The moving deck of a therapy platform is led at its centre by a crank pin through a spherical plain bearing. This part holds the bearing in the deck's carrier. Heights are from the top face of the carrier's hub plate.

- Hub plate: 8 mm thick, with a 56.4 mm hole and five M6 threads on a 70 mm circle.
- Bearing: outer ring 47 mm in diameter and 18 mm wide, its middle 6 mm above the datum. The ball is 40.7 mm and tilts by 3 degrees.
- A flat ring, screwed on with the same five screws, closes the top. It needs a face flush with the bearing's ring.
- A 25 mm pin passes right through.
- Springs press the bearing down with 2.5 kN; the crank pushes sideways with up to 2.2 kN.
- 150 a year.

The bearing is pressed downward all the time, so it needs a solid floor, while the top can be a loose ring. I turn the socket from a slug of C45 and bore the 47 H7 seat 18 mm deep from above.

The bearing's middle is 6 mm up, so the seat runs from 3 mm below the datum to 15 mm above it. The body therefore drops through the hub plate as a 56 mm spigot, stepped to 54 mm at its lower end for easy entry. It leaves a lip 5 mm thick with a 42 mm opening. The spring load shears the lip with only 2,500 / (π x 47 x 5) = 3.4 MPa.

The 90 mm flange rests on the hub plate. Its five 6.6 mm holes leave 8.2 mm of steel to the seat, so tightening the screws hardly distorts the bore. The part is blackened.

The part in FreeCAD (millimetres):

```python
"""Ball socket."""

import math
import FreeCAD as App
import Part
from FreeCAD import Vector

Z = Vector(0, 0, 1)
CLEAR = {3: 3.4, 4: 4.5, 5: 5.5, 6: 6.6, 8: 9, 10: 11}
LEAD_IN = 0.5


def sin(a): return math.sin(math.radians(a))


def cos(a): return math.cos(math.radians(a))


BALL_Z = 250
SHOES = 5
BALL_BEARING = (30, 47, 18)
HUB_PLATE = (200, 8)
HUB_Z = 236
SOCKET_D = 90
SOCKET_PILOT = 56
SOCKET_LIP = 42
SOCKET_PCD = 70
SPOKE_Z = HUB_Z + HUB_PLATE[1]


def circle_of(r, count, start=0):
    return [(r * cos(start + 360 * k / count), r * sin(start + 360 * k / count)) for k in range(count)]


def turned(*profile):
    """The solid that an outline of (radius, z) gives about Z."""
    points = [Vector(r, 0, z) for r, z in profile]
    face = Part.Face(Part.makePolygon(points + points[:1]))
    return face.revolve(Vector(0, 0, 0), Z, 360)


def stepped(*steps, bore):
    """The outline of a turned piece from (diameter, from, to), with a lead-in on every outer corner and on the bore."""
    c, points = LEAD_IN, []
    for k, (d, a, b) in enumerate(steps):
        r = d / 2
        points += [(r - c, a), (r, a + c)] if k == 0 or steps[k - 1][0] < d else [(r, a)]
        points += [(r, b - c), (r - c, b)] if k == len(steps) - 1 or steps[k + 1][0] < d else [(r, b)]
    a, b, r = steps[0][1], steps[-1][2], bore / 2
    return [(r, a + c), (r + c, a), *points, (r + c, b), (r, b - c)]


def down(points, z, d, deep):
    return [Part.makeCylinder(d / 2, deep, Vector(x, y, z), -Z) for x, y in points]


SOCKET_SCREWS = circle_of(SOCKET_PCD / 2, SHOES, 90 + 180 / SHOES)
SOCKET_TOP = BALL_Z + BALL_BEARING[2] / 2 - SPOKE_Z
SOCKET = [(SOCKET_PILOT - 2, -HUB_PLATE[1], -HUB_PLATE[1] / 2), (SOCKET_PILOT, -HUB_PLATE[1] / 2, 0), (SOCKET_D, 0, SOCKET_TOP)]
seat_r = BALL_BEARING[1] / 2
seat_z = SOCKET_TOP - BALL_BEARING[2]
SOCKET_SEAT = turned((0, SOCKET_TOP), (seat_r + LEAD_IN, SOCKET_TOP), (seat_r, SOCKET_TOP - LEAD_IN), (seat_r, seat_z), (0, seat_z))  # 47 H7
SOCKET_BORES = down(SOCKET_SCREWS, SOCKET_TOP, CLEAR[6], SOCKET_TOP + 1)

result = turned(*stepped(*SOCKET, bore=SOCKET_LIP)).cut([SOCKET_SEAT, *SOCKET_BORES])
Part.show(result)
```
